A push-pull link moves one jaw of a toy grab, and this pin joins the two. Distances run from the outer seat on the jaw's rear flange.

- Rear flange, ABS: 0 to 2.2 mm. The pin must be held here. The hole may be up to 2.5 mm.
- Two ABS lugs, 16.5 to 18.8 mm and 26.4 to 28.7 mm, bored 2.05 mm.
- Acetal link between them, 19.1 to 26.1 mm, bored 2.08 mm. It turns about 25 degrees on the pin.
- Front flange: 49.0 to 50.4 mm, bored 1.97 mm. Nothing may stand out beyond it.
- Load from the link: up to 70 N, both ways.
- Play at the link must stay small, as it shows at the jaw's tip.
- Repair staff must be able to drive the pin out. Sandy surroundings.
- 50,000 pins a year.

The pin bends between the lugs. With 70 N spread over the link's 7 mm and the lugs' centres 9.9 mm apart, the moment is 35 x (4.95 - 1.75) = 112 N mm. A 2 mm shank then sees about 140 MPa, which cold-headed low-carbon steel bears without hardening. Nickel plating gives a smooth surface for the link and resists rust.

The rear flange holds it. A neck 2.4 mm across and 2.2 mm long under the head is knurled to 2.55 mm over the crests and pressed into a 2.35 mm hole there. The rest is plain 2 mm shank, so it slides through lugs and link without scraping their bores wider.

The head, 3.6 mm across and 0.8 mm high, sets the depth. At 50.4 mm the tip ends flush with the front flange, which steadies it, and a punch on the tip drives the pin out again. The tip is tapered to find the holes.

CAD program (CadQuery, mm):

```python
"""Link pin. The head bears on z = 0, with the knurled neck under it. The neck is drawn plain, 2.4 across; the knurl's crests stand at 2.55."""

import cadquery as cq

LINK_PIN_D, LINK_PIN_LENGTH = 2, 50.4  # from flange to flange; its tip shows in the front one
LINK_HEAD_D = 3.6
LINK_HEAD = 0.8
LINK_NECK_D, LINK_NECK = 2.4, 2.2  # knurled, under the head; a pad inside the rear flange takes its whole length


def link_pin_profile():
    r, neck, head = LINK_PIN_D / 2, LINK_NECK_D / 2, LINK_HEAD_D / 2
    return [(0, -LINK_PIN_LENGTH), (r - 0.15, -LINK_PIN_LENGTH), (r, 0.3 - LINK_PIN_LENGTH), (r, -LINK_NECK - 0.4), (neck, -LINK_NECK), (neck, 0),
            (head, 0), (head, LINK_HEAD - 0.3), (head - 0.3, LINK_HEAD), (0, LINK_HEAD)]


result = cq.Workplane("XZ").polyline(link_pin_profile()).close().revolve(360, (0, 0, 0), (0, 1, 0))
```
